This part ties a finger to its exoskeleton linkage and carries a motion sensor. Datum: pivot axis; x across, y to the fingertip, z up.

- Pivot: 6.35 mm pin; 21.8 mm between felt washers. Links with 9.5 mm eyes swing outside them, −85 to 104°.
- Finger: ring size 21 mm, below the pivot.
- Sensor board, 20.6 × 15.4 mm, centred at y 14. Header strips 2.5 mm high carry it on 0.64 mm posts, 6 long: eight at y 20.35, 2.54 apart, and four at y 7.65, x ±6.35 and ±8.89.
- Under the board hang a socket 8.25 wide and 4.25 deep, and its plug.
- A 3.6 × 0.9 mm ribbon arrives from behind and turns back into the plug. A flat bar, 17.6 × 5 × 2.8 mm with M2 screws at x ±6.3, y 13.5, must nip it by 0.3 mm.
- 15 N across the pivot; skin contact; 50 °C.
- 60 a year.

Ring sizes change with the wearer, so this is printed, in PETG, with the pivot, post and insert holes drilled afterwards. It is shaped like a signet ring: a closed band 7 mm wide and 2 mm thick widens into a 25 mm seat for the board. The bore is eased at both edges for the skin.

A 9.5 mm barrel, bored 6.6, takes the pin. The seat's flanks are set back beside it so that the links can swing.

Post holes are 1.1 mm wide and 6.4 deep, enough for the 6 mm posts and some glue. Between them a well sinks 5 mm into the seat, for socket, plug and bar.

The ribbon drops through a slot behind the board and runs along a groove 4.2 wide and 1.0 deep in the well's floor. A 0.4 mm bead in the groove leaves 0.6 mm under the flat bar, which gives the 0.3 mm nip. The bar screws into two M2 brass inserts, so a tug ends there and not at the plug.

The part in CadQuery (millimetres):

```python
"""Finger ring."""

import math

import cadquery as cq

m2_seat = 3
short_insert_l = 3
insert_relief = 1
lead_in = 0.3
barrel_bore = 6.6
barrel_d = 9.5
barrel_l = 21.8
ring_w, ring_from, ring_drop, ring_wall, ring_round, ring_ease = 7, 2.8, 5.2, 2, 0.9, 0.4
finger_bore = 21
seat_top, seat_belly, seat_w, barrel_flat = 5, 0, 25, 4.5
seat_rows = [(seat_top, 23.4, 22.4, 5), (3.5, 24.6, 23, 5), (seat_belly, seat_w, 22.8, 5)]  # z, width, front and its corner radius
shoulder_rows = [(0.2, 20.8, 5), (0.4, 14.8, 5), (0.6, 11.4, 2.6), (0.8, 10.2, 1.4), (1, ring_from + ring_w, ring_round)]  # share of the way down to the finger's centre, front, corner
neck_drop = 8  # the barrel blends into the back of the band, so far down
eye_room, eye_room_drop, eye_room_lean = barrel_d / 2 + 0.4, 10, 35  # the seat's flanks are set back for the flat links
sensor_y, well_play = 14, 0.3
well_from, well_to, well_floor = 6.7, 18.6, 0
grip_y = 13.5
grip_l = 17.6
grip_w = 5
grip_pitch = 12.6
pitch = 2.54
post_hole = 1.1
post_depth = 6.4
sensor_rows = 5 * pitch
sensor_pins = 8
pair_x = 3 * pitch  # the rear row is two pairs of pins, with the ribbon's socket between them under the board
gh_socket = (8.25, 4.05, 4.25)
notch_w = 4.2
notch_depth = 1
bead_w, bead_h = 0.9, 0.4  # a bead in the well's groove nips the ribbon by 0.3
SIDES = (-1, 1)
grip_screws = [(side * grip_pitch / 2, 0) for side in SIDES]


def row(ways):
    """Places of a header's pins about its middle."""
    return [(i - (ways - 1) / 2) * pitch for i in range(ways)]


front_posts = [(x, sensor_rows / 2) for x in row(sensor_pins)]
rear_posts = [[(side * pair_x + x, -sensor_rows / 2) for x in row(2)] for side in SIDES]
sensor_posts = [*front_posts, *rear_posts[0], *rear_posts[1]]


def ray(r, angle):
    return r * math.cos(math.radians(angle)), r * math.sin(math.radians(angle))


def ring_section(z, width, front, corner):
    """A ring, cut level at z."""
    section = (
        cq.Sketch()
        .push([(0, (ring_from + front) / 2)])
        .rect(width, front - ring_from)
        .reset()
        .vertices(">Y")
        .fillet(corner)
        .reset()
        .vertices("<Y")
        .fillet(ring_round)
        .reset()
        .moved(cq.Location((0, 0, z)))
    )
    return section.faces().val().outerWire()


def ring_for(bore):
    """A finger ring with its pivot barrel, and the seat of the sensor board in front."""
    centre, outside = -ring_drop - bore / 2, bore + 2 * ring_wall
    shoulders = [(seat_belly + (centre - seat_belly) * k, seat_w + (outside - seat_w) * k, front, corner) for k, front, corner in shoulder_rows]

    # The lower half of the band, and the shoulders that rise from it into the seat
    half = (
        cq.Sketch()
        .push([(outside / 4, ring_from + ring_w / 2)])
        .rect(outside / 2, ring_w)
        .reset()
        .vertices(">X")
        .fillet(ring_round)
        .reset()
    )
    band = cq.Workplane("XY", origin=(0, 0, centre)).placeSketch(half).revolve(180, (0, 0, 0), (0, 1, 0))
    seat = cq.Solid.makeLoft([ring_section(*section) for section in seat_rows + shoulders])
    ring = band.union(cq.Workplane(obj=seat))

    # Room for the flat links, and the neck under the barrel
    lean_y, lean_z = ray(2 * seat_top, 90 - eye_room_lean)
    room_top = eye_room + lean_z
    room = (
        cq.Workplane("YZ", origin=(barrel_l / 2, 0, 0))
        .polyline([
            (0, -2 * eye_room_drop),
            (ring_from, -eye_room_drop),
            (eye_room, -eye_room / 2),
            (eye_room, 0),
            (lean_y, room_top),
            (0, room_top),
        ])
        .close()
        .extrude(ring_w)
    )
    neck = (
        cq.Workplane("YZ")
        .polyline([
            (0, barrel_d / 2),
            ray(barrel_d / 2, -120),
            (ring_from, -neck_drop),
            (ring_from + ring_round, -neck_drop),
            (ring_from + ring_round, seat_top),
            (ring_from, seat_top),
        ])
        .close()
        .extrude(barrel_l / 2, both=True)
    )
    ring = ring.cut(room).cut(room.mirror("YZ")).union(neck)

    # The bore, eased on both sides of the band
    half = [(bore / 2, ring_w / 2 - ring_round), (bore / 2 + ring_ease, ring_w / 2 + ring_round), (bore / 2 + ring_ease, bore), (0, bore)]
    ring = ring.cut(
        cq.Workplane("XY", origin=(0, ring_from + ring_w / 2, centre))
        .polyline([*half, *[(r, -y) for r, y in reversed(half)]])
        .close()
        .revolve(360, (0, 0, 0), (0, 1, 0))
    )

    # The ribbon's slot; the round of the barrel is its rear wall
    ring = (
        ring.cut(
            cq.Workplane("XY", origin=(0, 0, well_floor - notch_depth))
            .box(notch_w, 2 * well_to, barrel_d, centered=(True, True, False))
        )
        .union(cq.Workplane("YZ").circle(barrel_d / 2).extrude(barrel_l / 2, both=True))
        .cut(cq.Workplane("YZ").circle(barrel_bore / 2).extrude(barrel_l / 2, both=True))
        .edges("%CIRCLE")
        .filter(lambda e: abs(e.radius() - barrel_bore / 2) < 1e-3)
        .chamfer(lead_in)
        .cut(
            cq.Workplane("XZ", origin=(0, -barrel_flat, 0))
            .rect(2 * barrel_l, 2 * barrel_d)
            .extrude(barrel_d)
        )
    )

    # Holes for the header pins, and a well for socket, plug and grip
    posts = (
        cq.Workplane("XY", origin=(0, sensor_y, seat_top))
        .pushPoints(sensor_posts)
        .circle(post_hole / 2)
        .extrude(-post_depth)
    )
    socket_well = (
        cq.Workplane("XY", origin=(0, (well_from + well_to) / 2, well_floor))
        .rect(gh_socket[0] + 2 * well_play, well_to - well_from)
        .extrude(seat_top - well_floor)
    )
    grip_well = (
        cq.Workplane("XY", origin=(0, grip_y, well_floor))
        .slot2D(grip_l + 2 * well_play, grip_w + 2 * well_play)
        .extrude(seat_top - well_floor)
    )
    ring = ring.cut(posts).cut(socket_well.union(grip_well))

    # The bead, and holes for the grip's inserts
    bead = (
        cq.Workplane("XY", origin=(0, grip_y, well_floor - notch_depth))
        .box(notch_w, bead_w, bead_h, centered=(True, True, False))
    )
    return (
        ring.union(bead)
        .copyWorkplane(cq.Workplane("XY", origin=(0, grip_y, well_floor)))
        .pushPoints(grip_screws)
        .cskHole(m2_seat, m2_seat + 2 * lead_in, 90, short_insert_l + insert_relief)
    )


result = ring_for(finger_bore)
```
